- Ends the travel of a 21 kg battery that slides into an orchard robot, and keeps that end from lifting on rough ground.
- Datum: centreline of the bay, on top of the two ledges that carry the battery.
- Steel bulkheads stand 140 mm either side. The ledges reach inward from them to 85 mm; between the ledges it is open.
- The battery's end is flat, 215 mm wide and 135 high. At its foot a tongue 120 wide and 3 thick sticks out by 14 mm, lying on the level of the ledges.
- On a bump the tongue lifts with up to 100 N.
- The other end is screwed fast once the battery is home: two ears there are drawn against tabs on the frame, which leaves 0.5 mm between the battery's flat end and this part.
- 25 a year.

One flat plate can do both jobs if the tongue passes under it. I laser-cut it from 3 mm S235, 280 mm long and 25 high, so that it spans from bulkhead to bulkhead and is welded to both.

A notch in its lower edge, 124 mm wide and 3.5 high, takes the tongue with 2 mm at each side and 0.5 above. With the ears on their tabs the battery's face stands 0.5 mm off the plate, which stops it on either side of the notch if it is pushed farther, while the notch's roof holds the tongue down. No latch is needed at this end.

Over the notch 21.5 mm of height remain. Taken as a beam across the 280 mm between the bulkheads, 100 N give 100 × 280 / 4 = 7,000 N mm on 231 mm³, or 30 MPa. The 14 mm tongue passes right through the 3 mm plate, so a battery that stops slightly short is still held.

The part in FreeCAD (millimetres):

```python
"""Battery stop. Across the ledges at the battery's seat; its notch holds the battery's tongue down.
Drawn lying flat: x = 0 is the bay's centreline, y runs up from the top of the ledges, and z = 0 is the face toward the battery."""

import FreeCAD as App
import Part
from FreeCAD import Vector

PLATE_T = 3
BAY_REAR = -180
BAY_FRONT = 100
BATTERY_TONGUE = (120, 14, 3)
GUIDE_H = 25
BAY_X = (BAY_REAR + BAY_FRONT) / 2


def mirrored(points):
    """An outline that is symmetric about x = 0, from its right half."""
    return [*points, *((-x, y) for x, y in reversed(points))]


half, (width, _, t) = BAY_FRONT - BAY_X, BATTERY_TONGUE
points = mirrored([(width / 2 + 2, t + 0.5), (width / 2 + 2, 0), (half, 0), (half, GUIDE_H)])
profile = Part.makePolygon([Vector(x, y, 0) for x, y in [*points, points[0]]])
stop = Part.Face(profile).extrude(Vector(0, 0, PLATE_T))

result = stop
Part.show(result)
```
